The robot's forearm is a barrel made in two halves, and this is the rear one. It joins the upper arm to a clear lamp dome at the hand. Heights are downward from a level 0.1 below the top of the barrel.

- Upper arm: a round stub of 21.5 enters from above and ends at 16.5. It has a cross hole of 7.6 toward you, 9 down, through which the two halves can be tied.
- Dome: a flange 38.6 across and 2.1 thick, its lower face at 41.7; the dome below it is 36.8 across at most. Two thin wires run down to its lamp.
- Front half: meets you on the plane through the barrel's axis.

A sideways pull of 67 N at the dome's tip, 63.5 down, must pass through the barrel to the stub. The outside should look like machinery, with a round button on each side. 400,000 a year.

The pull tries to lever the barrel off the stub, so the stub is held at two places as far apart as its length allows. A bore of 21.7 grips it from the top to 8.6 down, in a cuff 2.15 thick, and a ring of 1.1 steadies its end at 15 to 16. The ring then takes at least 67 × 63.5 / 15.5 = 275 N, and more if the cuff bears below its top edge, to be tested.

Three screws close the halves from this side, in wells with floors of 2 mm. One well passes through the stub's cross hole, so the forearm cannot slide off. The other two sit 30 down, near the dome.

At the bottom a groove takes the dome's flange with 0.15 of play and traps it without glue. The side buttons are hollowed from inside to a wall of about 1.3, but 1.9 is left under the raised cap, where a slight sink may show.

Black ABS, injection moulded, needs no paint. A lip of 0.6 on part of the seam keeps the halves aligned.

The part in build123d (millimetres):

```python
"""Forearm back. Z points up from 0.1 below the top of the barrel, so 9 down is z = -9; the front half lies toward -Y."""

import math
from build123d import *

FRONT, BACK = -1, 1  # every shell is drawn along its own Y, from the parting plane y = 0
S = "smooth"  # marks an outline point that a curve runs through; a number in its place is a corner radius
WALL = 1.3
DRAFT = 1.0
GAP = 0.15
FAR = 60
PILOT_D = 1.9
CLEAR_D = 2.6
PILOT_DEEP = 17
POST_D, WELL_D, WELL_BORE, WELL_FLOOR, SPIGOT = 4.6, 7.2, 4.9, 2, 1.2
LIP, LIP_PLAY = 0.6, 0.08  # at each seam the inner half of one wall stands in a rebate of the other
GROOVE = (0.7, 0.35)
ARM_D = 21.5
STUB_SEAT = (-16, -14.9)
FOREARM_SEAM = [(12, 20, -21.5, -10)]
BARREL = [(13.6, -9.3), (16.3, -17, S), (17.7, -26.5, S), (17.1, -37)]
CUFF_R, RIM_R, RIM_Z, DOME_FLANGE = 13, 20.7, (-38.7, -43), (19.3, -41.7, 2.1)
FOREARM_PLATE = [(0, -10.5), (2.4, -10.5), (4, -18), (7.5, -32.5), (7.5, -36.3), (0, -36.3)]
FOREARM_SHIELD = [(0, -10.8), (2.3, -10.8), (3.8, -17.5), (7.1, -31.5), (7.1, -36), (0, -36)]
SHIELD_SIDE = [(-15, -10), (-17.7, -17.5), (-19.9, -31.5), (-17.8, -37)]  # its three facets from the side (y, z)
FOREARM_BARS = [(1.5, -24.5), (2.2, -26.8), (2.9, -29.1)]  # half width, height
FOREARM_FLUTE = [(4.6, -10.2), (9.6, -10.2), (11.8, -22.5), (9.2, -25)]
BUTTON_Z, BUTTON_D, BUTTON_X, BUTTON_CAP, STUD_Z, STUD_D = -28, 11, 20.3, (7, 0.6), -4.2, 3.6
CUFF_SCREW = (0, -9, SPIGOT)  # it passes through the upper arm
FOREARM_SCREWS = [(8, -30, SPIGOT), (-8, -30, SPIGOT), CUFF_SCREW]
DOME_R = 18


def both(half):
    """A symmetric outline from its half, which starts and ends on x = 0."""
    whole = half + [(-p[0], *p[1:]) for p in half[-2:0:-1]]
    whole = [p for p in whole if p[0] or len(p) > 2]
    k = next(i for i, p in enumerate(whole) if S not in p)
    return whole[k:] + whole[:k]


def rect(x0, x1, z0, z1, r=0):
    return [(x, z, r) if r else (x, z) for x, z in ((x0, z0), (x1, z0), (x1, z1), (x0, z1))]


def outline(points, grow=0.0, y=0.0):
    """The closed wire through (x, z) points in the plane at y, grown outward."""
    n = len(points)
    at = [Vector(p[0], y, p[1]) for p in points]
    turn = math.copysign(1, sum(at[i - 1].X * at[i].Z - at[i].X * at[i - 1].Z for i in range(n)))
    ways = [(at[(i + 1) % n] - at[i]).normalized() for i in range(n)]
    outs = [Vector(w.Z, 0, -w.X) * turn for w in ways]
    at = [p + (outs[i - 1] + outs[i]) * (grow / (1 + outs[i - 1].dot(outs[i]))) for i, p in enumerate(at)]
    edges, run = [], []
    for i in [*range(n), 0]:
        mark = points[i][2] if len(points[i]) > 2 else 0
        if mark == S:
            run.append(at[i])
            continue
        a, b = ways[i - 1], ways[i]
        radius = mark and max(mark + grow * math.copysign(1, outs[i].dot(a)), 0.3)
        half = math.acos(max(-1, min(1, a.dot(b)))) / 2
        enter, leave = at[i] - a * (radius * math.tan(half)), at[i] + b * (radius * math.tan(half))
        if run:
            edges.append(Edge.make_spline(run + [enter]) if len(run) > 1 else Edge.make_line(run[0], enter))
            if radius:
                edges.append(Edge.make_three_point_arc(enter, at[i] + (b - a).normalized() * (radius / math.cos(half) - radius), leave))
        run = [leave]
    return Wire(edges)


def prism(points, y0, y1, grow=0.0, draft=0.0):
    """An outline drawn from y0 to y1; with draft it narrows on the way."""
    if not draft:
        return Solid.extrude(Face(outline(points, grow, y0)), (0, y1 - y0, 0))
    ends = [outline(points, grow, y0), outline(points, grow - abs(y1 - y0) * math.tan(math.radians(draft)), y1)]
    walls = Solid.make_loft(ends, ruled=True).faces()
    flat = [Face(f.outer_wire()) if all(e.length - (e @ 1 - e @ 0).length < 1e-7 for e in f.edges()) and f.is_planar else f for f in walls]
    return Solid(Shell(flat))


def rod(x, z, y0, y1, d, draft=0.0):
    """A round pin along Y, d across at y0; with draft it narrows on the way."""
    at, length = Plane((x, y0, z), x_dir=(0.6, 0, 0.8), z_dir=(0, y1 - y0, 0)), abs(y1 - y0)
    return Solid.make_cone(d / 2, d / 2 - length * math.tan(math.radians(draft)), length, at) if draft else Solid.make_cylinder(d / 2, length, at)


def block(x0, x1, y0, y1, z0, z1):
    return Solid.make_box(abs(x1 - x0), abs(y1 - y0), abs(z1 - z0), Plane((min(x0, x1), min(y0, y1), min(z0, z1))))


def turned(profile, side, at=Plane.XY):
    """The half on that side of an (r, z) profile turned about Z."""
    return at * Solid.revolve(Face(outline(profile)), 180, Axis((0, 0, 0), (0, 0, side)))


def between(z0, z1, side, depth=FAR):
    """The room on that side between two heights, with draft."""
    return prism(rect(-200, 200, z0, z1), 0, side * depth, draft=DRAFT)


def stud(x, z, y0, y1, d):
    """A pin from y0 whose round head ends at y1."""
    r, length = d / 2, abs(y1 - y0)
    shape = outline([(0, 0), (r + 0.03 * length, 0), (r, length - 0.6 * r, 0.7 * r), (0.3 * r, length), (0, length)])
    return Plane((x, y0, z), x_dir=(0.6, 0, 0.8), z_dir=(0, y1 - y0, 0)) * Solid.revolve(Face(shape), 360, Axis.Z)


def patch(body, outlines, side, draft=0.5):
    """What lies of a body inside the outlines: a raised plate."""
    return [s for points in outlines for s in (body & prism(points, -side, side * FAR * 0.75, draft=draft)).solids()]


def score(under, outlines, side, start=2, draft=0.5):
    """What lies outside a body within the outlines: a groove or recess."""
    return [s for points in outlines for s in (prism(points, side * start, side * FAR * 0.75, draft=-draft) - under).solids()]


def mirrored(*shapes):
    return [*shapes, *(shape.mirror(Plane.YZ) for shape in shapes)]


def join(*shapes):
    add(list(shapes), clean=False)


def keep(shape):
    add(shape, clean=False, mode=Mode.INTERSECT)


def cut(*shapes):
    add(list(shapes), clean=False, mode=Mode.SUBTRACT)


def pilot(x, z, y0, y1, d=PILOT_D):
    return rod(x, z, y0, y1, d, 0.5)


def posts(sites, side, hole=PILOT_D):
    """Posts with their pilot holes, from each joint to the wall on that side."""
    return [rod(x, z, y, y + side * FAR, POST_D, -0.5) - pilot(x, z, y - side, y + side * PILOT_DEEP, hole) for x, z, y in sites]


def wells(sites, side, spigot=SPIGOT):
    return [rod(x, z, y - side * spigot, y + side * FAR, WELL_D, -0.5) for x, z, y in sites]


def well_holes(sites, side, spigot=SPIGOT):
    holes = [rod(x, z, y + side * WELL_FLOOR, y + side * FAR, WELL_BORE, -0.5) + rod(x, z, y - side * 2, y + side * 3, CLEAR_D) for x, z, y in sites]
    return [hole + rod(x, z, y, y - side * 2.5, POST_D + 0.15, -2) if spigot else hole for hole, (x, z, y) in zip(holes, sites)]


def hollow(room, fittings, side, reach=SPIGOT):
    """Hollows the half shell by its room, leaving the fittings standing; those that reach so far past the parting stand out."""
    for group in fittings:
        room = room - group
    cut(room)
    beyond = block(-200, 200, 0, -side * FAR, -100, 300)
    crossing = [f & beyond for group in fittings for f in group if min(side * v.Y for v in f.vertices()) <= 0.01 - reach]
    if crossing:
        join(*crossing)


def seam(body, runs, outer, inner, y0, y1, more=0.0):
    """What lies between two depths under the rim of a body, within the runs (x0, x1, z0, z1), drawn from y0 to y1."""
    ring, core = ([f for f in body(BACK, -depth).faces() if abs(f.center().Y) < 1e-4] for depth in (outer, inner))
    faces = (Sketch(ring) - core) & Sketch([Face(outline(rect(*run), more)) for run in runs])
    return [Solid.extrude(face.translate((0, y0, 0)), (0, y1 - y0, 0)) for face in faces.faces()]


def step_seam(body, runs, side):
    """The lip on the back half, or its rebate in the front half."""
    if side == BACK:
        join(*seam(body, runs, (WALL + LIP_PLAY) / 2, WALL - 0.05, 0.2, -LIP))
    else:
        cut(*seam(body, runs, (WALL - LIP_PLAY) / 2, WALL + 0.3, 0.2, -LIP - 0.1, 0.2))


def either(*runs):
    return [*runs, *((-x1, -x0, z0, z1) for x0, x1, z0, z1 in runs)]


def rib(points, side, start=-1.0):
    """A rib that grows thicker toward the wall."""
    return prism(points, side * start, side * FAR, draft=-0.5)


def spindle(profile, at):
    """An (r, z) profile turned right round the plane's normal."""
    return at * Solid.revolve(Face(outline(profile)), 360, Axis.Z)


def along_x(z, way=1):
    return Plane((0, 0, z), x_dir=(0, 0, 1), z_dir=(way, 0, 0))


SIDEWAYS = Rot(0, 0, 90)  # for an outline drawn from the side: its X becomes Y, and its Y becomes -X


def swollen(grow):
    return [(r + grow, *rest) for r, *rest in BARREL]


def barrel(side, grow):
    return turned([(0, BARREL[0][1]), *swollen(grow), (0, BARREL[-1][1])], side)


def forearm_room(side, wall=WALL):
    """The room in a forearm: the cuff's bore, the barrel, and the groove for the dome's flange."""
    cuff, (flange, low, thick), less = ARM_D / 2 + 0.1 + WALL - wall, DOME_FLANGE, (WALL - wall) / 2
    groove = [(flange + GAP + less, low + thick + 0.1 + less), (flange + GAP + less, low - 0.05 - less), (DOME_R + 0.55 + less, low - 0.08 - less), (DOME_R + 0.55 + less, low - 8)]
    inside = swollen(-wall * 1.05)
    return turned([(0, 5), (cuff, 5), (cuff, -8.6), *inside, (inside[-1][0], low + thick + 0.2 + less), *groove, (0, low - 8)], side)


def shield(grow=0.0):
    """What lies behind the facets of the forearm's shield."""
    return SIDEWAYS * prism([(-5, SHIELD_SIDE[0][1]), *((y - grow, z) for y, z in SHIELD_SIDE), (-5, SHIELD_SIDE[-1][1])], -FAR, FAR)


def forearm(side):
    """The black barrel with cuff, rim, studs and side buttons; only the front half has the shield and flutes."""
    r, (cap, high) = BUTTON_D / 2, BUTTON_CAP
    join(turned([(0, 1), (CUFF_R, 1), (CUFF_R, -8), (CUFF_R - 0.3, -8.3), *BARREL, (RIM_R, RIM_Z[0]), (RIM_R, RIM_Z[1] - 1), (0, RIM_Z[1] - 1)], side))
    keep(between(RIM_Z[1] - 0.3, 0.1, side))
    if side == FRONT:
        cut(*mirrored(*score(barrel(side, -GROOVE[1]), [FOREARM_FLUTE], side)))
        join(*patch(barrel(side, 0.5), [both(FOREARM_PLATE)], side, 0))
        join(prism(both(FOREARM_SHIELD), -13.5, -21, draft=8) & shield(), stud(0, STUD_Z, 1 - CUFF_R, -CUFF_R - 1.2, STUD_D))
        join(*patch(shield(0.5), [rect(-w, w, z - 0.6, z + 0.6) for w, z in FOREARM_BARS], side, 0))
    button = [(0, 13), (r, 13), (r, BUTTON_X - 0.8), (r - 0.8, BUTTON_X - 0.1), (cap / 2, BUTTON_X), (cap / 2 - 0.3, BUTTON_X + high - 0.1), (0, BUTTON_X + high)]
    rivet = [(0, CUFF_R - 1), (STUD_D / 2, CUFF_R - 1), (STUD_D / 2, CUFF_R + 0.3), (STUD_D / 4, CUFF_R + 1.1), (0, CUFF_R + 1.15)]
    half = block(-FAR, FAR, 0, side * FAR, -FAR, FAR)
    join(*mirrored(spindle(button, along_x(BUTTON_Z)) & half, spindle(rivet, along_x(STUD_Z)) & half))
    dimples = mirrored(spindle([(0, 12), (r - WALL, 12), (r - WALL, BUTTON_X - WALL - 0.2), (0, BUTTON_X - WALL)], along_x(BUTTON_Z)) & half)
    seat = rib(rect(-FAR, FAR, *STUB_SEAT), side) - Solid.make_cylinder(ARM_D / 2 + 0.1, FAR, Plane((0, 0, -FAR), x_dir=(0, -side, 0)))
    hollow(forearm_room(side) + dimples, [[seat], (posts if side == FRONT else wells)(FOREARM_SCREWS, side)], side)
    step_seam(barrel, either(*FOREARM_SEAM), side)


with BuildPart() as part:
    forearm(BACK)
    cut(*well_holes(FOREARM_SCREWS, BACK))

result = part.part
```
